- Carries a polyurethane end-stop block on a robot's arm, so that a worn block can be changed in the field.
- The block is 90 × 26 mm and 44 high, and is bonded on. It has two open holes of 11 mm, 22.5 mm to either side of its middle, for the screws' heads.
- Seat: a flat lug on a casting, at least 25 × 96 mm, with two M6 threads, 10 deep, 22.5 mm to either side of the same middle.
- In an overrun at full speed the block is squeezed to half its height and presses with 51 kN.
- Screws: M6 × 10 with button heads, 10.5 mm across and 3.3 high.
- Indoors, hosed down.
- 3,000 a year.

Glued straight to the casting, a worn block would have to be scraped off on site. Bonded to its own plate in the shop, it comes off with two screws.

The plate lies flat on its lug, so the 51 kN only presses it. Less the block's two openings of 95 mm² each, that is 51,000 / (90 × 26 − 2 × 95) = 24 MPa. Plain DC01 sheet is enough, laser-cut and painted.

It has the block's own outline, 90 × 26 mm with 3 mm corners, so the whole foot of the block is bonded. Two 6.6 mm holes stand under the block's openings. The heads rest on the steel and reach 3.3 mm up, far below the 22 mm to which the block is squeezed.

At 3 mm thick, the plate leaves 7 mm of an M6 × 10 screw in the lug's thread. It is small enough to be tumbled, which leaves no edge to deburr by hand.

The model, in FreeCAD:

```python
"""Lug damper plate."""

import FreeCAD as App
import Part
from FreeCAD import Vector

CLEAR = {3: 3.4, 4: 4.5, 5: 5.5, 6: 6.6, 8: 9, 10: 11, 12: 13.5, 16: 17.5}
SIDES = (-1, 1)
UP = Vector(0, 0, 1)

THICK = 3.04
LUG_BUFFER = (90, 26)

size = LUG_BUFFER

plate = Part.makeBox(size[0], size[1], THICK, Vector(-size[0] / 2, -size[1] / 2, 0))
corners = [e for e in plate.Edges if abs(e.Length - THICK) < 1e-6]
plate = plate.makeFillet(3, corners)

screws = [Part.makeCylinder(CLEAR[6] / 2, THICK, Vector(side * size[0] / 4, 0, 0), UP) for side in SIDES]

result = plate.cut(screws)
Part.show(result)
```
